Each side of a folding chair has a pivot on which the front leg turns, in a plastic bush with a 16 mm bore and a 24 mm flange. An M8 bolt, tightened to 22 N·m, must clamp this part against a threaded steel face on the rear leg without clamping the bush; from that face it is 23 mm to the front leg, 20 through it and 1 more over the bush's flange, and beyond that the plastic saddle round the front leg is to leave a round recess, 24.3 mm across and 2.5 deep, which is not yet drawn on that side. Two disc springs with a 16.3 mm bore sit round it between the legs and press the front leg inwards with 680 N, and the leg loads it crosswise with up to 1,670 N; 60,000 a year, for indoor use.

The bolt needs a solid column to clamp, so this is a sleeve 44 mm long under its flange: 23 + 20 + 1. That length also fixes how far the springs are squeezed. The flange, 24 × 2.5 mm, holds the bush in and is to lie flush in its recess. As drawn, the saddle has this opening only on its face towards the rear leg, and a solid wall 3.2 mm thick stands where the flanges of bush and sleeve belong. Before the parts are made, the saddle needs a 24.3 mm hole through that wall, on the pivot's axis; the sleeve can stay as it is.

The shank is 15.9 mm. Zinc adds about 0.02, which still leaves some 0.08 of running play. The bore is 8.4 for the bolt. A flange at one end and no thread suit cold heading in C10C, and a black passivate finishes the zinc.

The bolt clamps with roughly 14 kN, or 98 MPa over 143 mm². The leg's push acts 33 mm from the clamped face: 1,670 × 33 / 364 ≈ 151 MPa. In that extreme one edge of the joint unloads and the bolt helps to carry, so this has to be tested.

The model, in CadQuery:

```python
"""Pivot sleeve. z = 0 is under its flange, and the end that meets the rear leg's threaded face is at z = -44. The bolt clamps it on the nut, with thread locker. The front leg turns on it, and its length sets the squeeze of the disc springs."""

import cadquery as cq

FRONT_Y, REAR_Y = 238, 281  # half the widths of the frames
M8_CLEAR = 8.4
BUSH_T = 1
FLANGE_D = 24
FLANGE_T = 2.5
SLEEVE_D = 15.9  # plated, it runs in a 16 E10 bush that is pressed into a plated seat
SLEEVE_L = REAR_Y - FRONT_Y + BUSH_T

sleeve = (
    cq.Workplane("XY")
    .circle(FLANGE_D / 2)
    .circle(M8_CLEAR / 2)
    .extrude(FLANGE_T)
    .union(
        cq.Workplane("XY")
        .circle(SLEEVE_D / 2)
        .circle(M8_CLEAR / 2)
        .extrude(-SLEEVE_L)
    )
)

result = sleeve
```
